The dust bin of a robot vacuum is opened at every emptying. Its lid must close two leaks: from outside into the bin, and from the dusty side over the filter to the clean side. Datum: the middle of the bin, seen from above.
- The bin's rim: 53.6 x 188.1 mm outside, 2 mm wide, corners rounded.
- The filter, its holder and the clean chamber fill one corner, from the rim to x −3.6 and y −19.3. Their tops are level with the rim.
- With the lid latched, its underside is 1.35 mm above the rim.
- A locating lip on the lid runs 2.2 mm inside the rim's outer edge, except over the filter's corner.
- Up to 4,000 Pa across the joint.
- Fine dust, occasional rinsing. One per robot, 50,000 robots a year.

Rim and filter top lie at one level, so a single flat piece can seal both, with no joint between two seals where dust would creep through. I cut it from 2 mm self-adhesive foam and stick it to the lid, where it comes away with the lid and leaves the bin free to tip out.

In the 1.35 mm gap the foam is squeezed by a third. That is enough to follow a moulded rim, and little enough for light hooks to hold.

Outside it matches the rim. The band is 2.1 mm wide, which leaves 0.1 mm to the lid's lip, so the lip also keeps it from sliding inward. Over the filter's corner the foam stays whole, to x −2.75 and y −18.5, about 0.8 mm beyond the holder. The opening is therefore L-shaped, with rounded corners that don't tear when the piece is peeled and placed.

CAD program (CadQuery, mm):

```python
"""Filter seal. Under the lid: it seals the bin's whole rim, and the top of the filter and of its holder."""

import math
import cadquery as cq

DRAFT = 0.7


def lean(height, angle=DRAFT):
    return height * math.tan(math.radians(angle))


TRAY_TOP = 16.3
BIN_X, BIN_BACK, BIN_HALF, BIN_TOP, BIN_WALL = 70.3, 122.8, 93.5, 62.6, 2
BIN_RIM = BIN_TOP - 1.35
LID_SEAL = 2
FILTER_X, FILTER_Y, FILTER = BIN_X + 11, -56, (10, 70, 43)


def plate(corners, thickness):
    """A flat polygonal plate; the third number rounds that corner."""
    body = cq.Workplane("XY").polyline([corner[:2] for corner in corners]).close().extrude(thickness)
    for x, y, radius in corners:
        body = body.edges(cq.selectors.NearestToPointSelector((x, y, thickness / 2))).fillet(radius)
    return body


def filter_seal_corners():
    """The outside and the opening, about the middle of the bin."""
    flare, mid = lean(BIN_RIM - TRAY_TOP), (BIN_X + BIN_BACK) / 2
    x, y, web = (BIN_BACK - BIN_X) / 2 + flare, BIN_HALF + flare, BIN_WALL + 0.1
    back, side = FILTER_X + FILTER[0] + 2.5 - mid, FILTER_Y + FILTER[1] / 2 + 2.5
    return ([(-x, -y, 4.5), (x, -y, 4.5), (x, y, 4.5), (-x, y, 4.5)],
            [(back, web - y, 1), (x - web, web - y, 2.4), (x - web, y - web, 2.4), (web - x, y - web, 2.4), (web - x, side, 1), (back, side, 1)])


outside, opening = filter_seal_corners()
seal = plate(outside, LID_SEAL).cut(plate(opening, LID_SEAL))

result = seal
```
